This arm carries the steered right rear wheel of a robotic mower and swings on the chassis. In mm: x outward to the right, y rearward from the front axle, z up from the lawn.

- Pivot: 8 mm pin along y at x = 100, z = 214, in two plastic bushes, 10 outside; 32 long over the bushes' seats, centred on y = 470. Swing: 3° down, 4° up.
- Coil spring, 24 across, pushes up at (58,470) to z = 224. Stops touch the underside, z = 205, at x = 38.5 and 121.
- Steering spindle: upright at (257,524), in two 15 × 24 × 5 bearings, outer faces at z = 186 and 228.
- Steering motor's plate: at z = 246, four screws at x = 231 and 283, y = 470 and 484. Gear centres must hold.
- For x = 120 to 200 it passes an opening that is free below and ends at z = 240.
- On top, z = 228: the pod over the steering motor, on three M4 screws at (262,571), (299,532) and (299,481). A driver reaches the two screws of the pod's hood from below, at (235,572) and (303,495). The motor's lead passes a grommet in a 9 mm hole at (240.6,482). A lens is glued on a fin, whose top is at z = 258 with its outer face at x = 327.5.
- Underneath, z = 205: a collar round the spindle, on two M4 screws at (231,543) and (283,543), and the lift sensor's magnet, 10 × 5, glued at (27,470) with its top at z = 206.
- One wheel may take 325 N. Outdoors. 3,000 a year.

Bearing seats, pivot, spring pocket and motor posts must keep their places to one another, so I make them one die casting in A380 and machine only the seats, the pivot and dowel bores and the threads. The rest is powder coated.

The arm is a tray open downward, with a 4 mm top, side walls of about 3.5 mm and webs that run to the spindle's boss.

At landing the inner end sits on its stop, and the arm bends most at the pivot. Just outboard of the bush pads, 325 N × 148 mm = 48 N·m meets a section 32 wide and 23 high, of about 13,000 mm⁴. That gives roughly 60 MPa. The wheel stands 54 mm behind the pivot's middle and twists the arm too, for some 120 MPa in all, against a yield near 160.

A boss 32 mm across reaches down to z = 186, which sets the bearings' centres 37 mm apart. Four posts rise to the motor plate. Two of them are reamed for hollow dowels round their screws, and these fix the gear centres, which plain clearance holes would not.

The part in build123d (millimetres):

```python
"""Outrigger right. It is drawn as the left one and then mirrored, so the brief's x is negative in the result."""

import math
from functools import cache
from build123d import *

DRAFT = 1
WHEELBASE = 524
REAR_X = 257
REAR_PIVOT = (100, 470, 214)
REAR_SPRING_X = 58
SPRING_D = 24
ROOT_HALF = 16
BUSH_D = 10
BUSH_L = 6.5
SEAT_GRIP = 0.015
FORK_TOP = 171
SWIVEL_BEARING, SWIVEL_LOW, SWIVEL_DECK = (24, 5), 15, 57
SWIVEL_SEAT = (SWIVEL_BEARING[0] - SEAT_GRIP, SWIVEL_BEARING[1])
MOTOR_PLATE_Z = 75
MOTOR_POSTS = [(x, y) for x in (-26, 26) for y in (-54, -40)]
DOWEL_POSTS = MOTOR_POSTS[::2]
DOWEL_D = 6
DOWEL_DEPTH = 3
OUTRIGGER_LOW, OUTRIGGER_TOP = 205, FORK_TOP + SWIVEL_DECK
OUTRIGGER_PLAN = [(19, 454, 3), (142, 454, 6), (170, 428, 10), (174, 380, 3), (192, 379, 4), (300, 450, 18), (319, 474, 10), (319, 552, 14), (292, 588, 14), (222, 588, 14), (150, 515, 10), (132, 486, 6), (19, 486, 3)]
FIN_TOP = 258
POD_SCREWS, HOOD_SCREWS = [(262, 571), (299, 532), (299, 481)], [(235, 572), (303, 495)]  # a driver passes the fork to the hood's screws once the wheel is turned
COLLAR_SCREWS = [(REAR_X + x, WHEELBASE + 19) for x in (-26, 26)]
LIFT_MAGNET = (10, 5)
REAR_MAGNET = (27, REAR_PIVOT[1], 206)
SMALL_GROMMET_D = 9
UP = Vector(0, 0, 1)
CUT_OUT = Mode.SUBTRACT
ASIDE = Mode.PRIVATE


def tan(degrees):
    return math.tan(math.radians(degrees))


def rect(x0, x1, y0, y1, r=0):
    return [(x0, y0, r), (x1, y0, r), (x1, y1, r), (x0, y1, r)]


def outline(points, z=0, inset=0):
    """A closed wire through corners (x, y, radius), moved inward by inset."""
    corners = [Vector(p[0], p[1], z) for p in points]
    turn = math.copysign(1, sum(a.cross(b).Z for a, b in zip(corners, corners[1:] + corners[:1])))
    arcs = []
    for k, p in enumerate(corners):
        a, b = (p - corners[k - 1]).normalized(), (corners[(k + 1) % len(corners)] - p).normalized()
        p += UP.cross(a + b) * (turn * inset / (1 + a.dot(b)))
        r = points[k][2] if len(points[k]) > 2 else 0
        if r:
            r, half = max(r - math.copysign(1, a.cross(b).Z * turn) * inset, 0.4), math.radians(a.get_angle(b)) / 2
            arcs.append([p - a * r * math.tan(half), p + (b - a).normalized() * r * (1 / math.cos(half) - 1), p + b * r * math.tan(half)])
        else:
            arcs.append([p])
    edges = []
    for arc, after in zip(arcs, arcs[1:] + arcs[:1]):
        edges += [Edge.make_three_point_arc(*arc)] if len(arc) > 1 else []
        edges.append(Edge.make_line(arc[-1], after[0]))
    return Wire(edges)


def stack(*wires):
    """A loft through outlines, straight from each to the next."""
    return loft([Face(wire) for wire in wires], ruled=True, clean=False, mode=ASIDE).solid()


def prism(points, z0, z1, draft=DRAFT, inset=0):
    """The outline at z0, leaning in by draft on its way to z1."""
    if not draft:
        return extrude(Face(outline(points, z0, inset)), amount=z1 - z0, dir=UP, clean=False, mode=ASIDE).solid()
    return stack(outline(points, z0, inset), outline(points, z1, inset + abs(z1 - z0) * tan(draft)))


def block(x0, x1, y0, y1, z0, z1, r=0, draft=0):
    return prism(rect(x0, x1, y0, y1, r), z0, z1, draft)


def pad(x, y, w, l, z0, z1, r=0, draft=DRAFT):
    return block(x - w / 2, x + w / 2, y - l / 2, y + l / 2, z0, z1, r, draft)


def rod(start, end, d):
    way = Vector(end) - Vector(start)
    return Solid.make_cylinder(d / 2, way.length, Plane(start, z_dir=way))


def post(x, y, d, z0, z1, draft=DRAFT):
    """A round boss or core, d across at its tip z1 and wider toward its root z0."""
    return Solid.make_cone(d / 2 + abs(z1 - z0) * tan(draft), d / 2, abs(z1 - z0), Plane((x, y, z0), z_dir=(0, 0, z1 - z0)))


def mirrored(part):
    with BuildPart() as piece:
        add(part.mirror(Plane.YZ))
    return piece.part


def drilled(part, holes):
    with BuildPart() as piece:
        add(part)
        add([rod(Vector(at) - Vector(way), Vector(at) + Vector(way) * depth, d) for at, way, d, depth in holes], mode=CUT_OUT)
    return piece.part


def bush_holes(pivot):
    return [((pivot[0], pivot[1] - ROOT_HALF, pivot[2]), (0, 1, 0), BUSH_D, 2 * ROOT_HALF + 2)]


MOTOR_LEAD = (16.4, -42)


def swivel_boss():
    """Round the spindle, with z from its flange: the bearing boss and the motor's posts, and the cored bore."""
    adds = [post(0, 0, 32, SWIVEL_DECK - 1, SWIVEL_LOW, 1), *(post(x, y, 9 if (x, y) in DOWEL_POSTS else 8, SWIVEL_DECK - 1, MOTOR_PLATE_Z, 1) for x, y in MOTOR_POSTS)]
    return adds, [post(0, 0, 20.4, SWIVEL_LOW - 1, SWIVEL_DECK + 1, 1)]


def swivel_seats(at):
    od, width = SWIVEL_SEAT
    return [(at * Pos(0, 0, z)).position for z in (SWIVEL_LOW, SWIVEL_DECK)], od, width


def swivel_holes(at):
    (low, high), od, width = swivel_seats(at)
    return [(tuple(low), (0, 0, 1), od, width), (tuple(high), (0, 0, -1), od, width)]


def swivel_taps(at):
    return [(tuple((at * Pos(x, y, MOTOR_PLATE_Z)).position), (0, 0, -1), 4, 12) for x, y in MOTOR_POSTS]


def dowel_holes(at):
    return [(tuple((at * Pos(x, y, MOTOR_PLATE_Z)).position), (0, 0, -1), DOWEL_D, DOWEL_DEPTH + 0.6) for x, y in DOWEL_POSTS]


STEERING = Pos(REAR_X, WHEELBASE, FORK_TOP)
OUTRIGGER_LEAD = (REAR_X - MOTOR_LEAD[0], WHEELBASE + MOTOR_LEAD[1])


@cache
def make_outrigger_casting():
    top, low, under = OUTRIGGER_TOP, OUTRIGGER_LOW, OUTRIGGER_TOP - 4
    adds, cuts = swivel_boss()
    web = lambda a, b: Pos(*a) * Rot(0, 0, math.degrees(math.atan2(b[1] - a[1], b[0] - a[0]))) * block(0, math.dist(a, b), -1.9, 1.9, under + 1, low + 4, 0, 1.5)
    fin = lambda z, x, y0, y1: outline(rect(x - 3.4, x, y0, y1), z)
    with BuildPart() as arm:
        add(stack(outline(OUTRIGGER_PLAN, top, 2), outline(OUTRIGGER_PLAN, top - 2), outline(OUTRIGGER_PLAN, low, 0.55)))
        add(prism(OUTRIGGER_PLAN, low - 1, under, 2, 3.6), mode=CUT_OUT)
        add([web(a, (REAR_X, WHEELBASE)) for a in ((143, 456), (171.5, 426), (298, 452), (188, 551), (290, 585))] + [web((129, 484), (129, 456))])
        add([*(STEERING * s for s in adds), *(post(x, y, 8, under + 1, low, 2) for x, y in POD_SCREWS + COLLAR_SCREWS)])
        # Pads for the pivot's bushes, and a boss for the lift sensor's magnet
        add([*(pad(REAR_PIVOT[0], REAR_PIVOT[1] + s * (ROOT_HALF - BUSH_L / 2 - 1.3), 17, BUSH_L - 0.6, under + 1, low + 1, 1.5, 1.5) for s in (1, -1)), post(*REAR_MAGNET[:2], LIFT_MAGNET[0] + 3, under + 1, REAR_MAGNET[2] - 0.7, 1.5)])
        add([post(*REAR_MAGNET[:2], LIFT_MAGNET[0] + 0.2, low - 1, REAR_MAGNET[2], 3), post(*REAR_MAGNET[:2], 6, top + 1, low, 1.5)], mode=CUT_OUT)
        add(stack(fin(top - 2, 319, 479, 546.5), fin(FIN_TOP, 327.5, 490, 545.5)))
        add([*(STEERING * s for s in cuts), post(REAR_SPRING_X, REAR_PIVOT[1], SPRING_D + 0.8, low - 1, under, 2), post(*OUTRIGGER_LEAD, SMALL_GROMMET_D - 0.1, low, top + 1, 1.5), *(post(x, y, 9, under - 1, top + 1, 3) for x, y in HOOD_SCREWS)], mode=CUT_OUT)
    return arm.part


def outrigger_taps():
    return [*swivel_taps(STEERING), *(((x, y, OUTRIGGER_TOP), (0, 0, -1), 4, 11) for x, y in POD_SCREWS), *(((x, y, OUTRIGGER_LOW), (0, 0, 1), 4, 11) for x, y in COLLAR_SCREWS)]


@cache
def make_outrigger_left():
    return drilled(make_outrigger_casting(), bush_holes(REAR_PIVOT) + swivel_holes(STEERING) + dowel_holes(STEERING) + outrigger_taps())


@cache
def make_outrigger_right():
    return mirrored(make_outrigger_left())


result = make_outrigger_right()
```
